Inside an oil mist separator, a filter cartridge is clamped down on a seat that closes its lower end. Please design that seat.

Its upper face is the datum. The inlet pipe comes from below and a standpipe from above, both 88.9 mm outside, and they meet 5 below the datum inside the seat. The standpipe has two windows whose sills lie 2 below the datum, and liquid on the seat must run back through them. The cartridge's soft gasket covers 184 to 200 across and can sit 1.6 off centre. The cartridge is 230 across, and oil dripping from its rim must fall to the can's floor, 40 below the datum. Leave 25 clear above that floor for a rag.

The gasket presses with 1.9 kN, and 0.035 MPa acts on the face inside it. The standpipe pulls back up. Gas is damp and oily, 5 to 80 C. Make 600 a year.

A flat gasket needs only a flat ring, so I laser cut one from 10 mm S235 plate. It is welded to the pipes and powder coated with the housing.

The thickness gives each pipe 5 mm of bore to stand in, so the seat lines the two up and can be welded from both sides. It also leaves 30 free above the floor.

Bending is worst at the pipe. The gasket's 1,900 N acts 52 out from it, and the gas adds 800 N at 29. Taking only half of the pipe's 279 circumference, because of the windows, that is 874 N mm per mm, or 6 x 874 / 10² = 52 MPa. The sealing face stays flat.

The outside diameter is 210. That leaves 5 beyond the gasket all round, more than the 1.6 it can shift, and keeps the seat 10 inside the cartridge's rim, clear of the drips. The bore is 89.3, for 0.4 of play on the pipes.

The part in build123d (millimetres):

```python
"""Cartridge seat. Its lower face is at z = 0, and the datum, its upper face, at z = 10."""

from build123d import *

HEAVY_T, WELD_PLAY = 10, 0.4
PIPE_D = 88.9
PIPE_HOLE = PIPE_D + WELD_PLAY
SEAT_D = 210
outside = SEAT_D
bore = PIPE_HOLE
height = HEAVY_T
holes = None

with BuildPart() as part:
    with BuildSketch():
        Circle(outside / 2)
        Circle(bore / 2, mode=Mode.SUBTRACT)
        if holes:
            circle, count, diameter = holes
            with PolarLocations(circle / 2, count):
                Circle(diameter / 2, mode=Mode.SUBTRACT)
    extrude(amount=height)

result = part.part
```
